Two hollow aluminium arms carry the operator's handle on a vacuum lifter for stone slabs. Each arm sits in a steel socket and is held by two M8 bolts from below. Design what the bolts screw into, inside the arm, where no spanner reaches.

The arm's middle cell is 29 mm wide and 30 high, open at the rear end, with a floor 5 thick. Measured from that end, the bolts stand at 18 and 44 mm on the cell's centre line. Their tips rise 9.4 mm above the floor. The arm tips about the socket's front edge, at 58.5 mm.

The operator may put 250 N on the crossbar. That is 125 N per arm, 1.17 m ahead of the edge, or 147 N m. The weight of box and handle adds an estimated 35 N m. Water and slurry get into the arm. We need 300 a year.

The bolts must hold 182 N m per arm. If the rear one takes it all, 40.5 mm behind the tipping edge, it pulls with 182 / 0.0405 = 4.5 kN.

Tapping the arm's own 5 mm floor would give only four turns in aluminium, so I put a steel plate on it, 27 x 56 x 10 mm, with both M8 threads 26 mm apart. At 10 mm thick it uses all 9.4 mm of bolt. The thread's root fills 7/8 of the pitch, so it shears with 4.5 kN / (7/8 x π x 8 x 9.4 mm²) = 22 MPa, which plain S235 carries easily.

One plate for both bolts needs no spanner: 27 mm wide in a 29 mm cell, it cannot turn, and it slides in from the open end before the arm enters its socket. It could still slide along the cell, so a strip of tape across its top and onto the cell's walls keeps it over the holes until both bolts have caught. The plate also spreads the pull over the aluminium floor. The outline is laser-cut, with corners of 2.5 mm, then the holes are tapped. Zinc plating protects it from the water.

CAD program (build123d, mm):

```python
"""Nut plate. Lies in the arm's middle cell, on its floor at z = 0. The arm's rear end is at y = -14, and the arm runs toward -y"""

from build123d import *

SOCKET_L = 60
ARM_BOLT_YS = (-32, -58)
CELL_W = 29
NUT_PLATE_T = 10
M8 = (8, 1.25)
width = CELL_W - 2
length = SOCKET_L - 4
t = NUT_PLATE_T
hole = M8[0]

with BuildPart() as part:
    with BuildSketch():
        with Locations((0, sum(ARM_BOLT_YS) / 2)):
            RectangleRounded(width, length, t / 4)
        with Locations([(0, y) for y in ARM_BOLT_YS]):
            Circle(hole / 2, mode=Mode.SUBTRACT)
    extrude(amount=t)

result = part.part
```
